The yoke carries a diaphragm actuator above a control valve. Heights are from its seat on the bonnet.

1. Bonnet: 42 mm shoulder with a 36 mm threaded neck. A nut 50 mm across clamps the foot; 8.5 mm of neck is kept for it.
2. Actuator case: flat floor at 155 mm, held by six M6 screws on a 74 mm circle that reach 12 mm in.
3. Stem bushing: 22.06 mm across, pressed in over 24 mm; above it a head 28 mm across and 10 mm high, flush with the case.
4. A 48 mm indicator disc moves between 80 and 100 mm. It must be visible, and nuts beside it reachable by spanner.
5. Travel scale: M3 screws 40 mm left of the axis, at 91 and 103 mm. Nameplate: two M3, 88 mm apart.
6. Positioner bracket: two M6, 22 mm apart vertically, on the right.
7. Pull 2.1 kN; push 3.7 kN if the valve sticks.
8. Damp plant rooms; 3,000 a year.

An open frame shows the disc and lets a spanner in. With this many bosses and pads, casting beats welding, and 3,000 a year pays for a pattern. I use sand-cast ductile iron, machine the fits, and powder coat it with those masked.

The frame is 116 mm wide with 7 mm walls, and parts along its central ribs. Straight pull or push gives the legs under 10 MPa. Bending governs: with the foot as a beam fixed at the legs, 3,700 × 109 / 8 = 50 N m, or about 170 MPa at the lower corners, where the 7 mm wall is some 36 mm wide, without counting the ribs. Ductile iron stands that; grey iron would have little left in tension.

The foot's hole is 36.3 mm, so the yoke can centre on the stem before its nut is tightened. The head is a 92 mm ring, which leaves 6 mm outside the case screws. A boss from 121 mm up holds the bushing over its full length. A lug on the left leg takes the scale, and a raised pad on the right takes the bracket.

The part in CadQuery (millimetres):

```python
"""Yoke."""

import math

import cadquery as cq

YOKE_W, YOKE_H, YOKE_WALL, YOKE_CORNER, YOKE_BEAD = 116, 145.5, 7, 26, 2.5
FOOT_HALF, HEAD_HALF, CROWN_R = 23, 41, 180  # half depth of the frame at foot and head, and the sweep of its front
FOOT_D, FOOT_T, FOOT_SEAT_D = 65, 8.5, 52
FOOT_HOLE = 36.3  # lets the yoke centre on the stem before the drive nut is tightened
RING_D, RING_TOP, BOSS_D, BOSS_ROOT_D, BOSS_Z = 92, 155, 33, 41, 121
WINDOW_W, RIB_T, LUG_X, LUG_LOW, LUG_TOP = 87, 8, -35.5, 76, 110
SIDE_PAD_X, SIDE_PAD_W, SIDE_PAD_H, SIDE_PAD_Z = 64, 20, 38, 100
SIDE_HOLE_D, SIDE_HOLE_PITCH, SIDE_HOLE_L = 6, 22, 10  # for a positioner's bracket
CASE_SCREWS, CASE_SCREW_R, CASE_SCREW_D = 6, 37, 6
SMALL_D, SMALL_L = 3, 6  # screws of scale and nameplate
SCALE_X, SCALE_HOLES = -40, (80, 91, 103)
LABEL_Z = 71
LABEL_PITCH = 88
BUSH_D = 22
BUSH_HEAD_D = 28
BUSH_HEAD_H = 10


def drafted_block(plane, width, height, radius, depth, taper):
    """A block with rounded corners that narrows by the taper as it leaves the plane."""
    step = depth * math.tan(math.radians(taper))
    base = cq.Sketch().rect(width, height).vertices().fillet(radius)
    end = cq.Sketch().rect(width - 2 * step, height - 2 * step).vertices().fillet(radius - step)
    return plane.placeSketch(base, end.moved(cq.Location((0, 0, depth)))).loft(ruled=True)


def window_cutter():
    """The drafted opening between the ribs, with the lug that carries the scale."""
    roof, side = 1 + YOKE_H - YOKE_WALL, WINDOW_W / 2
    ramp = LUG_X + side
    window = cq.Wire.makePolygon(
        [(-side, 4.5), (side, 4.5), (side, roof + 1), (-side, roof + 1), (-side, LUG_TOP + ramp), (LUG_X, LUG_TOP),
         (LUG_X, LUG_LOW), (-side, LUG_LOW - ramp)],
        close=True,
    )
    window = window.fillet2D(3, [v for v in window.Vertices() if v.Y > FOOT_T])
    window = window.fillet2D(20, [v for v in window.Vertices() if v.Y < FOOT_T])
    front = window.offset2D(RIB_T * math.tan(math.radians(5)), "intersection")[0].moved(cq.Location((0, 0, RIB_T)))
    return cq.Solid.makeLoft([window, front], True).rotate(cq.Vector(0, 0, 0), cq.Vector(1, 0, 0), 90)


def yoke_blank():
    """The yoke without its holes; the mould parts in the plane of the ribs."""
    middle, roof = 1 + YOKE_H / 2, 1 + YOKE_H - YOKE_WALL
    back = cq.Workplane("XZ", origin=(0, 0, middle))

    frame = drafted_block(back, YOKE_W, YOKE_H, YOKE_CORNER, HEAD_HALF + 3, 1)
    opening = drafted_block(
        cq.Workplane("XZ", origin=(0, 0, middle)),
        YOKE_W - 2 * YOKE_WALL, YOKE_H - 2 * YOKE_WALL, YOKE_CORNER - YOKE_WALL, HEAD_HALF + 3, -1.5,
    )
    crown = cq.Solid.makeCone(
        CROWN_R, CROWN_R + HEAD_HALF - FOOT_HALF, YOKE_H + 2, cq.Vector(0, CROWN_R - FOOT_HALF, 0), cq.Vector(0, 0, 1)
    )
    frame = frame.cut(opening).intersect(crown)
    frame = frame.faces("<Y").edges().fillet(YOKE_BEAD)

    ribs = (
        cq.Workplane("XZ", origin=(0, 0, middle))
        .rect(YOKE_W - 4, YOKE_H - 4)
        .extrude(RIB_T)
        .edges("|Y")
        .fillet(YOKE_CORNER)
    )
    pocket = (
        cq.Workplane("XZ", origin=(0, -RIB_T / 2, middle))
        .rect(YOKE_W - 2 * YOKE_WALL + 0.6, YOKE_H - 2 * YOKE_WALL + 0.6)
        .extrude(RIB_T)
        .edges("|Y")
        .fillet(YOKE_CORNER - YOKE_WALL + 0.3)
        .faces(">Y")
        .edges()
        .fillet(3)
    )
    ribs = ribs.cut(pocket).cut(window_cutter())

    side_pad = drafted_block(
        cq.Workplane("YZ", origin=(YOKE_W / 2 - 2, 0, SIDE_PAD_Z)),
        SIDE_PAD_W + 7, SIDE_PAD_H + 7, 7, SIDE_PAD_X - YOKE_W / 2 + 2, 25,
    )
    side_pad = side_pad.cut(cq.Workplane("XY").box(200, 100, 400, centered=(True, False, True)))

    half = frame.union(ribs).union(side_pad)
    half = half.edges(
        cq.selectors.BoxSelector(
            (YOKE_W / 2 - 0.5, -SIDE_PAD_W * 0.7, SIDE_PAD_Z - SIDE_PAD_H * 0.7),
            (YOKE_W / 2 + 0.5, -1, SIDE_PAD_Z + SIDE_PAD_H * 0.7),
        )
    ).fillet(2.5)
    yoke = half.mirror("XZ", union=True)

    foot = (
        cq.Sketch()
        .polygon([(0, 0), (FOOT_SEAT_D / 2, 0), (FOOT_D / 2, 1.5), (FOOT_D / 2, FOOT_T - 1.5), (FOOT_SEAT_D / 2, FOOT_T),
                  (0, FOOT_T), (0, 0)])
        .vertices(">X")
        .fillet(3)
    )
    boss, root, rim = BOSS_D / 2, BOSS_ROOT_D / 2, RING_D / 2
    head = cq.Sketch().polygon(
        [(0, BOSS_Z), (boss, BOSS_Z), (root, roof), (root + 12, roof + 3), (rim - 5, roof + 3), (rim - 4, roof + 8),
         (rim, roof + 9.5), (rim, RING_TOP), (0, RING_TOP), (0, BOSS_Z)]
    )
    for x, z, radius in ((boss, BOSS_Z, 3), (rim, roof + 9.5, 3), (root, roof, 7), (rim - 4, roof + 8, 2)):
        head = head.reset().vertices(cq.selectors.NearestToPointSelector((x, z, 0))).fillet(radius)
    for profile in (foot, head):
        yoke = yoke.union(cq.Workplane("XZ").placeSketch(profile).revolve(360, (0, 0, 0), (0, 1, 0)))
    return yoke


yoke = yoke_blank().cut(cq.Workplane("XY").circle(FOOT_HOLE / 2).extrude(FOOT_T))
yoke = (
    yoke.faces(">Z")
    .workplane(origin=(0, 0, RING_TOP))
    .cboreHole(BUSH_D, BUSH_HEAD_D + 0.3, BUSH_HEAD_H, RING_TOP - BOSS_Z)
)
yoke = yoke.cut(
    cq.Workplane("XY", origin=(0, 0, RING_TOP))
    .polarArray(CASE_SCREW_R, 0, 360, CASE_SCREWS)
    .circle(CASE_SCREW_D / 2)
    .extrude(-20)
)
yoke = yoke.cut(
    cq.Workplane("XZ").pushPoints([(SCALE_X, z) for z in SCALE_HOLES]).circle(SMALL_D / 2).extrude(RIB_T, both=True)
)
for diameter, depth in ((SMALL_D, SMALL_L + 1), (SMALL_D - 0.5, SMALL_L + 3)):
    yoke = yoke.cut(
        cq.Workplane("YZ", origin=(-YOKE_W / 2, 0, LABEL_Z))
        .rarray(1, LABEL_PITCH, 1, 2)
        .circle(diameter / 2)
        .extrude(depth)
    )
for diameter, depth in ((SIDE_HOLE_D, SIDE_HOLE_L), (SIDE_HOLE_D - 1, SIDE_HOLE_L + 3)):
    yoke = yoke.cut(
        cq.Workplane("YZ", origin=(SIDE_PAD_X, 0, SIDE_PAD_Z))
        .rarray(1, SIDE_HOLE_PITCH, 1, 2)
        .circle(diameter / 2)
        .extrude(-depth)
    )

result = yoke
```
